Design the floor that carries a cart's hydraulic station in a bay between two cross beams, each 25.4 mm thick and 645 mm apart from middle to middle, whose lower edges lie 125.4 mm above the ground and are straight for just over 700 mm; nothing may hang lower than 100 mm. The power unit, 58 kg with oil, reaches 315 mm one way and 375 mm the other from the centre of its foot, which measures 260 by 270 mm and has four 9 mm holes at 220 by 230 mm. A valve block with accumulators, 41 kg, measures 440 by 170 mm over its coils and has two holes 410 mm apart lengthwise and 80 mm across; seen from above with the coils toward you, the left hole is the farther one. Both are lowered through a centred opening of 790 by 540 mm, long side along the bay, and bolted from above; 12 a year.

The plate goes under the beams instead of between them and hangs on its welds. It laps each beam by 12.7 mm, so the bay's welding error doesn't matter. That makes it 645 by 700 mm, with 10 mm corners. At 9.53 mm thick its underside is 116 mm above the ground, clear of the 100 mm limit.

Strength hardly counts: 99 kg over a 620 mm span gives about 7 MPa. The thickness serves the threads, since M8 finds 1.2 diameters of mild steel and every screw can be driven from above.

The two units lie side by side, both lengthwise in the bay. The power unit's foot is centred 125 mm to one side and 25 mm back, which brings its uneven length within 5 mm of the middle. The valve block sits 140 mm to the other side. Everything stays inside the opening above. The outline is laser-cut, and the six holes are tapped in a jig.

The part in build123d (millimetres):

```python
"""Pump carrier, its top toward +Z. Its X along the bay; its origin in the middle of the plate, 120.6 above the ground."""

from build123d import *

SKIN = 9.53
SET_X = 1935
WELL = 645
CROSS_IN = SET_X - WELL
CARRIER_L = 700
PUMP_AT = (-25, 125)
PUMP_FEET = (110, 115)
VALVE_AT = (20, -140)
VALVE_FEET = 205


def corners(x, y):
    return [(x, y), (-x, y), (-x, -y), (x, -y)]


def span(x0, x1, y0, y1, r=0):
    """A rectangle between limits."""
    with BuildSketch(mode=Mode.PRIVATE) as s:
        with Locations(((x0 + x1) / 2, (y0 + y1) / 2)):
            RectangleRounded(abs(x1 - x0), abs(y1 - y0), r) if r else Rectangle(abs(x1 - x0), abs(y1 - y0))
    return s.sketch


def discs(points, d):
    return Sketch([Face(Wire.make_circle(d / 2, Plane.XY.shift_origin((x, y, 0)))) for x, y in points])


def slots(points, length, width):
    with BuildSketch(mode=Mode.PRIVATE) as s:
        with Locations(*points):
            SlotOverall(length, width)
    return s.sketch


def opening(length, width, r=0, more=0):
    """A round, an oval or a rectangle with round corners, grown by more."""
    length, width = length + more, width + more
    return span(-length / 2, length / 2, -width / 2, width / 2, r + more / 2) if r else slots([(0, 0)], length, width) if length > width else discs([(0, 0)], width)


PUMP_SCREWS = [(PUMP_AT[0] + x, PUMP_AT[1] + y) for x, y in corners(*PUMP_FEET)]
VALVE_SCREWS = [(VALVE_AT[0] + s * VALVE_FEET, VALVE_AT[1] - s * 40) for s in (-1, 1)]

with BuildPart() as p:
    extrude(opening(CARRIER_L, CROSS_IN - WELL, 10), amount=SKIN / 2, both=True)
    with Locations(*PUMP_SCREWS, *VALVE_SCREWS):
        Hole(8 / 2)

result = p.part
```
